A toy robot's arm cannon consists of two grey halves round a red core, and this is the half that faces outward. The core lies on the seam: a spine 3 mm wide and 1.6 mm thick, from which three rods 2.84 mm across run forward to 19 mm ahead, 5.8 mm apart. A fourth rod, 4.4 mm across, lies 14.7 mm above the middle one, from 4.6 mm ahead to 5.8 mm behind. The core must be held without glue, with the rods' ends in view. The inner half brings two 2 mm pegs, 2.5 mm long; from the spine's middle and the middle rod's axis they lie 17.5 mm behind and 1.4 below, and 4.1 behind and 5.5 below. The cannon stands out furthest on its side of the robot, so it takes the knocks in a fall. Yearly need: 100,000.

Since the core is trapped and not fixed, this half is mainly a set of half-round beds. The three barrels are bored to 3 mm and the upper pod to 4.6 mm, which leaves the rods about 0.2 mm of play. A slot 0.9 mm deep takes half the spine, and keeps the core from sliding forward or turning.

The barrels have walls of about 1 mm and would be weak alone. A flat web along the seam ties them together for most of their length. Two bosses have ribbed holes, 2.8 mm deep, for the other half's pegs, so that the cannon closes by pressing.

It is ABS, for the knocks. Breech and magazine are hollow, with walls of about 1.2 to 1.5 mm, but 1.8 mm at the breech's band, and the magazine stands 5.6 mm off the seam. Under the breech's raised cap the hollow deepens from 2.7 to 3.9 mm off the seam, 1.4 mm inside the cap's outline, which leaves 1.5 mm, and at least 0.9 mm under the cap's small pockets. With a level hollow the cap would be 2.7 mm thick, sink on the face that shows, and be slow to cool. The cross on the magazine and the small round pockets are shallow decoration, and everything opens away from the seam in a two-part mould.

The model, in CadQuery:

```python
"""Cannon outer: x runs back, y up, and z outward from the seam. The middle of the core's spine, on the middle rod's axis, lies at x -45.5, y -22.2."""

import math
import cadquery as cq

WALL = 1.2
DRAFT = 1.2
CORE_DRAFT = 0.7  # on bosses, bores and ribs
CRUSH, RIB_H = 0.1, 0.22  # the crush ribs in the peg holes bite so deep on each side, and stand so high
PEG_D, PEG_L, PEG_BOSS_D = 2, 2.8, 4.4
CANNON_Y, BARREL_PITCH, POD_Y = -22.2, 5.8, -7.5
BARREL = [(-65, 2.1), (-64, 2.85), (-60.6, 2.85), (-60.2, 2.55), (-50, 2.55)]
CANNON_POD = [(-50.5, 3.3), (-49.5, 4.2), (-47.4, 4.2), (-47.2, 4.8), (-42.6, 4.8), (-42.4, 4.2), (-40.3, 4.2), (-39.3, 3.3)]
BREECH, BREECH_BAND = (-52.4, -37, 10, 3.9), (-46.6, -42.4, 10.6, 4.5)  # from, to, half height, high
BREECH_CAP = (-50.4, -41, -27.1, -18.1, 4, 0.3)  # the sides, the radius of the two front corners, and of the lower back one
CANNON_PLATE, CANNON_BOX = (-38, -19.4, -29.2, -18, 2.7, 0.4), (-34.4, -23.4, -29, -18.8, 5.6, 0.9)
CANNON_DOWELS = [(-28, -23.6), (-41.4, -27.7)]  # between its halves
BORE_D, POD_BORE_D, CORE_X, CORE_T = 3, 4.6, (-47, -44), 1.6  # the red core's spine
THROUGH = 40


def slope(degrees):
    return math.tan(math.radians(degrees))


def polar(radius, degrees):
    return radius * math.cos(math.radians(degrees)), radius * math.sin(math.radians(degrees))


def block(x0, x1, y0, y1, top, edge=0.0, inset=0.0):
    """A drafted block that narrows upward, with a bevel of edge round its top."""
    body = (
        cq.Workplane("XY")
        .moveTo((x0 + x1) / 2, (y0 + y1) / 2)
        .rect(x1 - x0 - 2 * inset, y1 - y0 - 2 * inset)
        .extrude(top - edge, taper=DRAFT)
    )
    if edge:
        body = body.faces(">Z").wires().toPending().extrude(edge, taper=45)
    return body


def cap_outline(inset, z):
    """The closed wire round the breech cap, moved in by inset."""
    x0, x1, y0, y1, front, back = BREECH_CAP
    x0, x1, y0, y1 = x0 + inset, x1 - inset, y0 + inset, y1 - inset
    front, back = front - inset, max(back - inset, 0.2)
    return (
        cq.Workplane("XY", origin=(0, 0, z))
        .moveTo(x0 + front, y1)
        .lineTo(x1, y1)
        .lineTo(x1, y0 + back)
        .tangentArcPoint((x1 - back, y0), relative=False)
        .lineTo(x0 + front, y0)
        .tangentArcPoint((x0, y0 + front), relative=False)
        .lineTo(x0, y1 - front)
        .tangentArcPoint((x0 + front, y1), relative=False)
        .close()
        .val()
    )


def breech_cap(top, edge=0.0, inset=0.0, base=0.0):
    """Straight from wire to wire, with true planes wherever a side is flat."""
    lean = (top - base - edge) * slope(DRAFT)
    levels = [(inset, base), (inset + lean, top - edge)]
    if edge:
        levels.append((inset + lean + edge, top))
    faces = []
    for face in cq.Solid.makeLoft([cap_outline(*level) for level in levels], True).Faces():
        if all(abs(e.Length() - (e.endPoint() - e.startPoint()).Length) < 1e-6 for e in face.Edges()):
            a, b, c, d = sorted(face.Vertices(), key=lambda v: (round(v.Z, 6), v.X + v.Y))
            face = cq.Face.makeFromWires(cq.Wire.makePolygon([v.Center() for v in (a, b, d, c)], close=True))
        faces.append(face)
    return cq.Workplane(obj=cq.Solid.makeSolid(cq.Shell.makeShell(faces)).fix())


def tower(at, d, floor=0.0):
    """A round that widens upward from floor: a boss that hangs in the inside, or a pocket in the outside."""
    cone = cq.Solid.makeCone(d / 2, d / 2 + THROUGH * slope(CORE_DRAFT), THROUGH, cq.Vector(*at, floor))
    return cq.Workplane(obj=cone)


def peg_hole(at, depth=PEG_L, d=PEG_D, ribs=4):
    """The peg touches only sharp ribs, and crushes them. Their width, not the interference, sets the load: 25 N to press, 14 to 21 MPa in the boss."""
    tip = d / 2 - CRUSH
    root, step = tip + RIB_H, 360 / ribs
    half = math.degrees(RIB_H * slope(30) / root)
    corners = [polar(r, k * step + turn) for k in range(ribs) for r, turn in ((root, -half), (tip, 0), (root, half), (root, step / 2))]
    return cq.Workplane("XY", origin=(*at, 0)).polyline(corners).close().extrude(depth)


def lying(profile, y):
    """The profile (x, radius), revolved about a line along x in the parting; its ends are slightly domed, for draft."""
    (x0, r0), (x1, r1) = profile[0], profile[-1]
    way = slope(2 * DRAFT)
    corners = [(x0 - way * r0, y), *[(x, y + r) for x, r in profile], (x1 + way * r1, y)]
    return cq.Workplane("XY").polyline(corners).close().revolve(180, (0, y, 0), (1, y, 0))


def breech(x0, x1, half, high, inset=0.0):
    """An arch along x, with drafted sides and ends. inset gives the room inside it."""
    x0, x1, half, high = x0 + inset, x1 - inset, half - inset, high - inset
    r = 3.6 - 0.6 * inset
    knee = high - min(r, 0.88 * high)
    start, tip = half - knee * slope(DRAFT), half - high * slope(DRAFT)
    right = [
        (start, knee),
        (start + (tip - start) * 0.56, knee + (high - knee) * 0.56),
        (tip - r * 0.44, high),
        (tip - r, high),
    ]
    left = [(-y, z) for y, z in reversed(right)]
    arch = (
        cq.Workplane("YZ", origin=(x0, CANNON_Y, 0))
        .moveTo(-half, 0)
        .lineTo(half, 0)
        .lineTo(*right[0])
        .bezier(right)
        .lineTo(*left[0])
        .bezier(left)
        .close()
        .extrude(x1 - x0)
    )
    lean = THROUGH * slope(DRAFT)
    ends = (
        cq.Workplane("XZ")
        .polyline([(x0, 0), (x1, 0), (x1 - lean, THROUGH), (x0 + lean, THROUGH)])
        .close()
        .extrude(THROUGH, both=True)
    )
    return arch.intersect(ends)


BARRELS = [CANNON_Y + k * BARREL_PITCH for k in (-1, 0, 1)]
x0, x1, y0, y1, top, edge = CANNON_BOX
middle = ((x0 + x1) / 2, (y0 + y1) / 2)

# the outside
half = (
    breech(*BREECH)
    .union(breech(*BREECH_BAND))
    .union(block(-61.5, -50, BARRELS[0], BARRELS[-1], 1))
    .union(lying(CANNON_POD, POD_Y))
    .union(block(CORE_X[0] - 1.4, CORE_X[1] + 1.4, -14, -9, 2.2))
    .union(block(*CANNON_PLATE))
    .union(block(*CANNON_BOX))
    .union(breech_cap(top - 0.2, 0.3, base=2))
)
for y in BARRELS:
    half = half.union(lying(BARREL, y))

# the hollow follows the magazine and the cap, so that neither sinks
room = (
    breech(*BREECH, inset=WALL)
    .union(block(*CANNON_PLATE[:4], CANNON_PLATE[4] - WALL, inset=WALL))
    .union(block(x0, x1, y0, y1, top - WALL - 0.3, inset=WALL + 0.2))
    .union(breech_cap(top - WALL - 0.5, inset=WALL + 0.2))
)
for at in CANNON_DOWELS:
    room = room.cut(tower(at, PEG_BOSS_D))
half = half.cut(room)

# the bores, and the slot for the core's spine
for y in BARRELS:
    half = half.cut(lying([(-66, BORE_D / 2), (-50, BORE_D / 2)], y))
half = half.cut(lying([(-52, POD_BORE_D / 2), (-38, POD_BORE_D / 2)], POD_Y))
half = half.cut(block(CORE_X[0] - 0.1, CORE_X[1] + 0.1, BARRELS[0], POD_Y, CORE_T / 2 + 0.1))

# the cross on its magazine
for turn in (45, -45):
    half = half.cut(
        cq.Workplane("XY", origin=(*middle, top + 0.1))
        .transformed(rotate=(0, 0, turn))
        .rect(9.6, 0.8)
        .extrude(-0.5, taper=DRAFT)
    )

# the round pockets in the cap
half = half.cut(tower((-47, CANNON_Y - 0.4), 2.8, top - 0.6))
for dy in (-2.4, 2.4):
    half = half.cut(tower((-43.4, CANNON_Y - 0.4 + dy), 1.2, top - 0.8))

for at in CANNON_DOWELS:
    half = half.cut(peg_hole(at))

result = half
```
